A generator stands on an open stool above its water turbine. This ring is the stool's top and locates the generator. Heights are from the seat between ring and generator.

- The generator's base is 375 mm across, with a 267.88 mm spigot 4 mm deep. Eight M10 bolts on 316 mm come down through it and reach to −10.8 mm.
- Four posts stand under the ring, 90° apart. Each is 84 mm wide and 12.7 mm thick with its inner face at radius 170 mm. A 12.7 mm rib runs from it in to radius 138 mm. The nearest bolts are 22.5° to either side. Posts and ribs can be cut to length to suit.
- The stool lifts off over a coupling 160 mm across.
- The generator and turbine shafts must stay in line.
- The set, up to 490 kg, is lifted by the generator, so allow 4.8 kN upward. Torque is 130 N m.
- The hut is damp. 100 a year.

Welding four posts to a ring pulls it out of flat, and the shafts' alignment rests on this face. So the ring is plasma cut from S235 plate and turned with stock to spare, and its top face, bore and threads are finished only after the stool has been welded and stress relieved. The 268 mm bore then centres the generator's spigot with 0.12 mm of play.

The 375 mm outside just reaches the posts' outer corners, and the bore leaves 4 mm inside the ribs for a weld. The coupling passes the bore easily.

At 15 mm thick, the ring takes the bolts' full 10.8 mm in its threads and no bolt end sticks out below. That's also strong enough for lifting. Each gap between posts is about 181 mm and carries 1.2 kN. As a simple beam, 43.5 mm wide beside a bolt hole, it sees 1,200 × 181 / 4 / (43.5 × 15² / 6) = 33 MPa.

The model, in build123d:

```python
"""Stool upper ring. Z = 0 is its underside, on the posts; the generator's seat is at Z = 15."""

from build123d import *

WELDED_PLAY = 0.12
STOOL_D, STOOL_BORE, STOOL_CIRCLE, STOOL_BOLTS, STOOL_SPIGOT = 375, 268, 316, 8, 4
POST_TOP = 495.5
STOOL_TOP = 510.5
FLIP = Rot(180, 0, 0)


def up(z, turn=0):
    return Pos(0, 0, z) * Rot(0, 0, turn)


def circle_of(count, d, z=0, start=0, down=False):
    """Places evenly round the shaft; down: their Z points to the floor."""
    return [up(z, start + 360 / count * k) * Pos(d / 2, 0, 0) * (FLIP if down else Location()) for k in range(count)]


class R(float):
    """A corner's radius, where a plain number is a chamfer."""


def half_section(points, base=0):
    """A section to revolve about Z: corners (radius, height) or (radius, height, chamfer or R), with base moved to zero."""
    corners, rounds = [], []
    for before, (r, z, *edge), after in zip(points[-1:] + points[:-1], points, points[1:] + points[:1]):
        here = Vector(r, z - base)
        if edge and isinstance(edge[0], R):
            rounds.append((here, edge.pop()))
        corners += [here + Vector(p[0] - r, p[1] - z).normalized() * edge[0] for p in (before, after)] if edge else [here]
    with BuildSketch(Plane.XZ) as sketch:
        with BuildLine():
            Polyline([corner for corner, after in zip(corners, corners[1:] + corners[:1]) if corner != after], close=True)
        make_face()
        for corner, radius in rounds:
            fillet(sketch.vertices().sort_by_distance(corner)[0], radius)
    return sketch.sketch


def cut(tool, places):
    with Locations(*places):
        add(tool, mode=Mode.SUBTRACT)


def cutter(points):
    with BuildPart() as tool:
        revolve(half_section([(0, points[0][1]), *points, *([(0, points[-1][1])] if points[-1][0] else [])]), Axis.Z)
    return tool.part


def through(d, depth):
    return cutter([(d / 2, 0), (d / 2, -depth)])


def stool_ring(thickness, bore, spigot_d=0, skim=0, under=0):
    """A ring's section, with a spigot under it if spigot_d is given; this ring has none. skim: stock on top; under: stock on the underside and round the spigot. The chamfers are larger by as much."""
    r = (spigot_d - WELDED_PLAY) / 2 + under
    spigot = [(bore / 2, -STOOL_SPIGOT), (r, -STOOL_SPIGOT, 0.5 + under), (r, -under)] if spigot_d else [(bore / 2, 0)]
    return half_section([*spigot, (STOOL_D / 2, -under, 1 + under), (STOOL_D / 2, thickness, 1 + skim), (bore / 2, thickness)])


t = STOOL_TOP - POST_TOP
with BuildPart() as ring:
    revolve(stool_ring(t, STOOL_BORE), Axis.Z)
    cut(through(10, t), circle_of(STOOL_BOLTS, STOOL_CIRCLE, t))

result = ring.part
```
